Six 4 mm tubes lie in open grooves in the back of a robot's palm. This part keeps them in and must come off by hand for service. 100 a year, indoors.

Take x from the wrist axis toward the forearm, y toward the thumb, and depth from the palm's back face. The tubes leave between y = −12.6 and 13.9; at x = 8 they bulge about 2.7 mm out of the back. The palm offers four pockets, 8 × 2.75 mm at the mouth and 15 mm deep, at (−46, −18), (−54.9, 10.4), (−19.5, −18) and (1, 16.6). Each widens to 3.6 mm above a sloping ledge 12 mm deep, on the side toward 195°, 230°, 290° and 90°. The mouth reaches 0.95 mm from its point to that side and 1.8 mm to the other. It also has a 3.25 mm hole at (3, −15.2) and a 4.2 × 3.25 mm slot, long along x, at (−66, −2), both 2.8 mm deep. Beside the grooves the thumb's drum turns in an opening of the palm and stands 2 mm out of the back; its edge toward the tubes runs there from (−23.4, 13.2) to (−31.1, 15.3), and the cover must clear it.

Tubes that bulge 2.7 mm at the wrist call for a shallow shell. This one stands 4.5 mm off the palm with a 1.5 mm skin, which leaves 3 mm inside. Its wrist end is open where the tubes leave. It is printed in PETG, lying on its outside so that the clips point up and need no support.

Four clips reach the ledges. Printed upright, they bend across their layers, so strain must stay low. Each is 1.8 mm thick and about 13.8 mm long above its gusset, and its catch is 0.6 mm. The strain is 3 × 1.8 × 0.6 / (2 × 13.8²) = 0.9 %. The catches slope, so they let go when the cover is pried up at two notches, 8 mm wide and 0.8 mm high.

Two 3 mm pegs locate the cover. One fits the round hole; the other sits in the slot, which takes up error in length.

CAD program (build123d, mm):

```python
"""Back cover. A shallow shell that clips over the tubes. z runs from its outside into the palm, whose back face lies at z = 4.5"""

import math
from collections import namedtuple
from build123d import *

CORD_D = 0.8
TUBE_D = 4
Spring = namedtuple("Spring", "wire r coils pitch leg preload slot")
STRONG_SPRING = Spring(wire=0.65, r=3.45, coils=8, pitch=0.66, leg=12.5, preload=140, slot=6.3)  # 24 to 40 N mm; 6 long when wound
GAP = 0.3
CORD_Y = -3.7  # a finger's cord runs beside the finger's middle
Joint = namedtuple("Joint", "at top bevel half cheek floor screw seat swing rod_out rod rod_in spring tilt coil low_head heel web stop notch gap",
                   defaults=[None, None, None, None, 0, 0, False, 4.4, -7.7, 4, 11, GAP])
KNUCKLE = Joint(at=(0, 0), top=8.7, bevel=9, half=6, cheek=10.7, floor=10, screw=20, seat=10.2, swing=85, rod_out=(4.3, 5.5), rod=[(5.8, 1.7), (5.8, 1.6)],
                spring=STRONG_SPRING, tilt=5, coil=-1.6, heel=7)
BASE_FLOOR = -5.7
SEAT_FRONT = 14.7
MOUNT_X = 24  # the screw that holds a finger
CORD_ENTRY, CORD_DIVE = (5, KNUCKLE.top + CORD_D / 2), 33  # the cord dives straight through the base
BASE_CORD = [(CORD_ENTRY[0] + (CORD_ENTRY[1] - z) / math.tan(math.radians(CORD_DIVE)), CORD_Y, z) for z in (CORD_ENTRY[1], BASE_FLOOR)]
CORD_SWEEP = 12  # in the palm it levels out over this length, into the line of its tube
BACK = 4.5
TOP = 24.5
FINGER_Z = TOP - KNUCKLE.top
FINGERS = {"little": (-83.4, -37.9, 18), "ring": (-93.8, -14, 10), "middle": (-97.2, 11.8, 0), "index": (-93.4, 37.4, -10)}  # knuckle, and the angle of the fan
PALM_CREASE = 52
WRIST_NECK = -15
ROTATOR = Pos(-18.3, 18.7, 14.5) * Rot(0, 0, -15)
TUBE_LANE, TUBE_PITCH, TUBE_RIB = -10.4, 4.2, 1.1  # the tubes leave side by side; a rib of the palm parts the last from the bundle
GROOVE_D = TUBE_D + 0.3
RAMP_FROM = -7
COVER_T, COVER_LIP, COVER_END, COVER_NEAR, COVER_FAR, COVER_SLOPE = 1.5, 1.3, 8, -21.7, 22.5, 58
CLIP_T = 1.8
CLIP_W = 6
CLIP_Z = 16.5
CLIP_HEAD = 2.8
BARB, BARB_RISE = 0.6, 0.45  # each catch slopes, holds about 8 N, and lets go when the cover is pried up at its two notches
CLIPS = [(-46, -18, 195), (-54.9, 10.4, 230), (-19.5, -18, 290), (1, 16.6, 90)]  # x, y, the way that the barb points
PEGS = [(3, -15.2), (-66, -2)]
PEG_D = 3
PEG_H = 2.4
PRY_W, PRY_H = 8, 0.8


def finger_frame(name):
    x, y, fan = FINGERS[name]
    return Pos(x, y, FINGER_Z) * Rot(0, 0, fan)


def spot(frame, x, y, z=0):
    return (frame * Pos(x, y, z)).position


def plan(frame, x, y):
    return tuple(spot(frame, x, y))[:2]


def polar(r, angle):
    return r * math.cos(math.radians(angle)), r * math.sin(math.radians(angle))


def across(sketch, y0, y1):
    """A side view (x, z), extruded from y0 to y1."""
    return extrude(Plane.XZ.offset(-y0) * sketch, amount=y1 - y0, dir=(0, 1, 0), mode=Mode.PRIVATE)


def block(x0, x1, y0, y1, z0, z1):
    return Solid.make_box(x1 - x0, y1 - y0, z1 - z0, Plane(origin=(x0, y0, z0)))


def turned(profile):
    """A body of revolution about z from its (radius, z) corners."""
    with BuildPart() as body:
        with BuildSketch(Plane.XZ):
            Polygon(*profile, align=None)
        revolve(axis=Axis.Z)
    return body.part


LITTLE, RING, MIDDLE_FINGER, INDEX = map(finger_frame, FINGERS)


def finger_socket(name, heading):
    """Where a finger's cord has levelled out, and turned to that heading."""
    x, y = plan(finger_frame(name), *BASE_CORD[1][:2])
    dx, dy = polar(CORD_SWEEP, (FINGERS[name][2] + heading) / 2)
    return (x + dx, y + dy), heading


TUBE_WAYS = {
    "little": (*finger_socket("little", 34), [(-29, -16.7), (-20, -12.6)]),
    "ring": (*finger_socket("ring", 6), [(-33, -9.3), (-20, -8)]),
    "middle": (*finger_socket("middle", -24), [(-40, -2.4), (-29, -4.5), (-20, -3.8)]),
    "index": (*finger_socket("index", -54), [(-45, 6.9), (-37, 1.3), (-29, -0.3), (-20, 0.4)]),
    "thumb": ((-28.5, 4.7), 5, []),
    "opposition": None,  # its socket slopes, in line with its ramp
}


def tube_lane(name):
    return TUBE_LANE + list(TUBE_WAYS).index(name) * TUBE_PITCH + TUBE_RIB * (name == "opposition")


def clips(shape):
    return [Pos(x, y, 0) * Rot(0, 0, angle) * shape for x, y, angle in CLIPS]


def clip():
    """With a gusset at its root."""
    face, top, root = CLIP_T / 2, CLIP_Z + CLIP_HEAD, COVER_T + 1.2
    with BuildSketch() as side:
        Polygon((-face - 1.5, COVER_T - GAP), (face, COVER_T - GAP), (face + 0.8, COVER_T), (face, root), (face, CLIP_Z), (face + BARB, CLIP_Z + BARB_RISE), (face + BARB, CLIP_Z + 1),
                (0.3, top), (-face, top), (-face, root), align=None)
    return across(side.sketch, -CLIP_W / 2, CLIP_W / 2)


def cover_outline():
    with BuildSketch() as outline:
        Polygon(plan(LITTLE, 17, -5.6), plan(LITTLE, PALM_CREASE - 1, -5.6), (WRIST_NECK - 1, COVER_NEAR), (COVER_END, COVER_NEAR), (COVER_END, COVER_FAR), (-12, COVER_FAR), (-19, 11.5), (-38, 14), plan(ROTATOR, -30, -3),
                plan(INDEX, 36, 0), plan(INDEX, 32, 7), plan(INDEX, 17, 7), plan(MIDDLE_FINGER, 17, 0), plan(RING, 17, 0), align=None)
    return outline.sketch


lip = BACK - COVER_LIP
with BuildPart() as cover:
    extrude(Plane.XY.offset(lip) * cover_outline(), amount=COVER_LIP, dir=(0, 0, 1))
    extrude(Plane.XY.offset(lip) * cover_outline(), amount=-lip, taper=COVER_SLOPE)
    room = offset(cover_outline(), amount=-1.6, kind=Kind.INTERSECTION, mode=Mode.PRIVATE)
    extrude(Plane.XY.offset(BACK) * room, amount=COVER_T - BACK, taper=COVER_SLOPE, mode=Mode.SUBTRACT)
    add(block(RAMP_FROM, COVER_END + 1, tube_lane("little") - GROOVE_D / 2, tube_lane("opposition") + GROOVE_D / 2, COVER_T, BACK), mode=Mode.SUBTRACT)
    # notches to pry it off
    add(MIDDLE_FINGER * block(SEAT_FRONT, MOUNT_X, -PRY_W / 2, PRY_W / 2, BACK - PRY_H - FINGER_Z, 0), mode=Mode.SUBTRACT)
    add(block(-PRY_W / 2, PRY_W / 2, COVER_FAR - 4, COVER_FAR + 1, BACK - PRY_H, BACK + 1), mode=Mode.SUBTRACT)
    add(clips(clip()))
    with Locations(*PEGS):
        add(turned([(0, COVER_T - GAP), (PEG_D / 2, COVER_T - GAP), (PEG_D / 2, BACK + PEG_H - 0.6), (PEG_D / 2 - 0.6, BACK + PEG_H), (0, BACK + PEG_H)]))

result = cover.part
```
